Housing and cylinder of a pneumatic valve actuator. Datum: bore axis X crosses shaft axis Z (up); mm.

- Two pistons slide on diameter 68, at 8.4 bar.
- Caps at X ±81: spigot 67.9 x 2; M6 screws at Y, Z ±29, reaching 15.5 in; peg 4 x 3.5 at Y 34.3, Z -34.3 (right end) or +34.3 (left). Their air channels start at Y -33, Z -18. An O-ring in each cap, 2 thick, seals on the body's end, round the bore and the air passage.
- Shaft: collar 35.5 below Z -39.8, with an O-ring 32.5 x 2 at Z -42.4; bearing 32.9 with flange 35.6, ledge at Z -38; bush 26.25, top at Z 37; above it an O-ring 20 x 2, shut in by a ring lying at Z 40.
- Valve face, Z -46: ISO 5211 F05 and F07, M8 threads 12 deep.
- Top, Z 40: VDI/VDE 3845, M5 on 80 x 30.
- Side -Y: G1/8 ports 24 apart, NAMUR fixings; upper port feeds the middle, lower the ends.
- Side +Y: label 13 wide.
- 8,000 a year; splashed.

The outline, the pads and the air passage run the whole length, so an extrusion in 6063 suits 8,000 a year. It is sawn, milled flat on both ends for the caps' O-rings, bored, tapped and anodised, which hardens the bore and resists splashing.

The section is 80 mm square, leaving 6 mm beside the bore. A 6 mm pad carries the valve face: without it, the 15 mm deep F07 drillings would break into the cylinder. A second pad carries the ports. The 3.5 mm air passage is part of the profile, with 1.8 mm of wall to the bore, and the lower port meets it. The label gets a channel 0.4 mm deep.

The shaft seats step down from 36 to 33, 26.5 and 23.2 mm, so all are bored from the valve face and stay in line. Seals enter over 30° lead-ins.

Each cap screw's thread starts 3.5 mm deep, which gives the screw more length to stretch. The top M5 threads are only 6.2 mm deep, because the drillings end about 1 mm from the bore.

CAD program (CadQuery, mm):

```python
"""Body."""

from math import radians, tan
import cadquery as cq

M5, M6, M8, G1_8 = (5, 0.8, 4.2), (6, 1, 5), (8, 1.25, 6.8), (9.728, 0.907, 8.8)
DRILL_POINT = 140
SMALL_EDGE = 0.3  # edge breaks and lead-ins
LEAD_IN, LEAD_ANGLE = 0.6, 30  # radial depth and slope where a seal enters
LEAD_LENGTH = LEAD_IN / tan(radians(LEAD_ANGLE))
BORE = 68
BODY_LENGTH, SIDE, BEVEL, BODY_EDGE_R = 162, 80, 6, 1
PAD_HEIGHT = 6  # valve flange pad, as wide as the flat between the bevels
TOP, FLANGE = SIDE / 2, -SIDE / 2 - PAD_HEIGHT
SCREW_SQUARE = 58
SCREW_THREAD = 18
SCREW_DRILL = 21
SCREW_RELIEF = 3.5  # the threads begin this deep: each cap screw stretches over 8, and engages 12
ACCESSORY_X, ACCESSORY_Y = 80, 30  # VDI/VDE 3845
ACCESSORY_THREAD, ACCESSORY_DRILL = 6.2, 7.4  # as deep as the wall over the bore allows
F05_CIRCLE, F05_THREAD, F05_DRILL = 50, 9, 11.5  # ISO 5211 F05
F07_CIRCLE, F07_THREAD, F07_DRILL = 70, 12, 15  # ISO 5211 F07
COLLAR_SEAT, COLLAR_SEAT_TOP = 36, -38
SUPPORT_SEAT = 33
BUSH_SEAT, BUSH_SEAT_TOP = 26.5, 37.2
GLAND = 23.2  # holds the upper O-ring, between support bush and outer ring
PASSAGE, PASSAGE_Y, PASSAGE_Z = 3.5, -33, -18  # feeds both end chambers
AIR_FACE, PORT_PAD = -SIDE / 2 - PAD_HEIGHT, 50  # pad for the solenoid valve
PORT_MIDDLE = BEVEL - TOP + PORT_PAD / 2
PORT_PITCH, PORT_THREAD, PORT_DRILL = 24, 8, 14  # G1/8 ports of VDI/VDE 3845 (NAMUR)
NAMUR_ACROSS, NAMUR_THREAD, NAMUR_DRILL = 32, 8, 9.3  # four M5 of VDI/VDE 3845 (NAMUR), in two rows 32 apart
NAMUR_HOLES = [(side * NAMUR_ACROSS / 2, side * along) for along in (0, PORT_PITCH / 2) for side in (1, -1)]
STRIP_WIDTH = 13
STRIP_Z = 7.7
STRIP_BED, STRIP_BED_DEPTH = STRIP_WIDTH + 0.2, 0.4  # the rating strip lies in a shallow channel
SCREW_CLEAR = 6.4
PEG_AT = 34.3
PEG_HOLE, PEG_HOLE_DEPTH = 4.5, 4.5


def slope(angle):
    return tan(radians(angle))


def tapped_holes(places, thread, depth, drilled):
    """A chamfered thread at its major diameter, with the tap drill's hole and point below it."""
    major, core = thread[0] / 2, thread[2] / 2
    point = core / slope(DRILL_POINT / 2)
    outline = [(0, 0), (major + SMALL_EDGE, 0), (major, -SMALL_EDGE), (major, -depth), (core, -depth), (core, -drilled), (0, -drilled - point)]
    hole = cq.Workplane("XZ").polyline(outline).close().revolve(360, (0, 0), (0, 1)).val()
    return places.eachpoint(lambda place: hole.moved(place), True)


def body_extrusion():
    """The extrusion's outside: a bevelled square with the flange pad, the port pad and the rating strip's channel."""
    flat, pad_top = SIDE / 2 - BEVEL, PORT_MIDDLE + PORT_PAD / 2
    section = [
        (flat, FLANGE), (flat, -TOP), (TOP, -flat), (TOP, flat), (flat, TOP), (-flat, TOP), (-TOP, flat),
        (-TOP, pad_top), (AIR_FACE, pad_top), (AIR_FACE, -flat), (-TOP, -flat), (-flat, -TOP), (-flat, FLANGE),
    ]
    bed, mouth = STRIP_BED / 2, STRIP_BED / 2 + STRIP_BED_DEPTH
    channel = [
        (TOP, STRIP_Z - mouth), (TOP, STRIP_Z + mouth),
        (TOP - STRIP_BED_DEPTH, STRIP_Z + bed), (TOP - STRIP_BED_DEPTH, STRIP_Z - bed),
    ]
    start = cq.Workplane("YZ", origin=(-BODY_LENGTH / 2, 0, 0))
    return (
        start.polyline(section).close().extrude(BODY_LENGTH)
        .edges("|X").edges("not <Z").fillet(BODY_EDGE_R)
        .cut(start.polyline(channel).close().extrude(BODY_LENGTH, combine=False))
    )


end = BODY_LENGTH / 2
body = body_extrusion().cut(
    cq.Workplane("YZ", origin=(-end, PASSAGE_Y, PASSAGE_Z)).circle(PASSAGE / 2).extrude(BODY_LENGTH)
)

# Cylinder bore, with a lead-in for the seals at each end
r = BORE / 2
bore = [(-end, 0), (-end, r + LEAD_IN), (LEAD_LENGTH - end, r), (end - LEAD_LENGTH, r), (end, r + LEAD_IN), (end, 0)]
body = body.cut(cq.Workplane("XY").polyline(bore).close().revolve(360, (0, 0), (1, 0)))

# Shaft seats, stepping down from the valve face
seats = [
    (0, FLANGE), (COLLAR_SEAT / 2 + LEAD_IN, FLANGE), (COLLAR_SEAT / 2, FLANGE + LEAD_LENGTH), (COLLAR_SEAT / 2, COLLAR_SEAT_TOP),
    (SUPPORT_SEAT / 2 + SMALL_EDGE, COLLAR_SEAT_TOP), (SUPPORT_SEAT / 2, COLLAR_SEAT_TOP + SMALL_EDGE), (SUPPORT_SEAT / 2, 0),
    (BUSH_SEAT / 2, 0), (BUSH_SEAT / 2, BUSH_SEAT_TOP),
    (GLAND / 2, BUSH_SEAT_TOP), (GLAND / 2, TOP - SMALL_EDGE / slope(LEAD_ANGLE)), (GLAND / 2 + SMALL_EDGE, TOP), (0, TOP),
]
body = body.cut(cq.Workplane("XZ").polyline(seats).close().revolve(360, (0, 0), (0, 1)))

for s, plane in ((1, "YZ"), (-1, "ZY")):
    # Cap screws, with a clearance hole ahead of each thread
    end_face = cq.Workplane(plane, origin=(s * end, 0, 0))
    screws = end_face.rarray(SCREW_SQUARE, SCREW_SQUARE, 2, 2)
    body = body.cut(tapped_holes(screws, M6, SCREW_THREAD, SCREW_DRILL))
    body = (
        body.copyWorkplane(end_face)
        .rarray(SCREW_SQUARE, SCREW_SQUARE, 2, 2)
        .cskHole(SCREW_CLEAR, SCREW_CLEAR + 2 * SMALL_EDGE, 90, SCREW_RELIEF)
    )

    # Holes for the caps' pegs
    body = (
        body.copyWorkplane(cq.Workplane(plane, origin=(s * end, PEG_AT, -s * PEG_AT)))
        .pushPoints([(0, 0)])
        .cskHole(PEG_HOLE, PEG_HOLE + 2 * SMALL_EDGE, 90, PEG_HOLE_DEPTH)
    )

# Accessory face, VDI/VDE 3845
accessory_face = cq.Workplane("XY", origin=(0, 0, TOP))
body = body.cut(tapped_holes(accessory_face.rarray(ACCESSORY_X, ACCESSORY_Y, 2, 2), M5, ACCESSORY_THREAD, ACCESSORY_DRILL))

# Valve face, ISO 5211
valve_face = cq.Workplane("YX", origin=(0, 0, FLANGE))
body = body.cut(tapped_holes(valve_face.polarArray(F05_CIRCLE / 2, 45, 360, 4), M6, F05_THREAD, F05_DRILL))
body = body.cut(tapped_holes(valve_face.polarArray(F07_CIRCLE / 2, 45, 360, 4), M8, F07_THREAD, F07_DRILL))

# Air face: port 2 opens into the middle chamber, port 4 into the passage
air_face = cq.Workplane("XZ", origin=(0, AIR_FACE, PORT_MIDDLE))
ports = air_face.pushPoints([(0, -PORT_PITCH / 2), (0, PORT_PITCH / 2)])
body = body.cut(tapped_holes(ports, G1_8, PORT_THREAD, PORT_DRILL))
body = body.cut(tapped_holes(air_face.pushPoints(NAMUR_HOLES), M5, NAMUR_THREAD, NAMUR_DRILL))

result = body
```
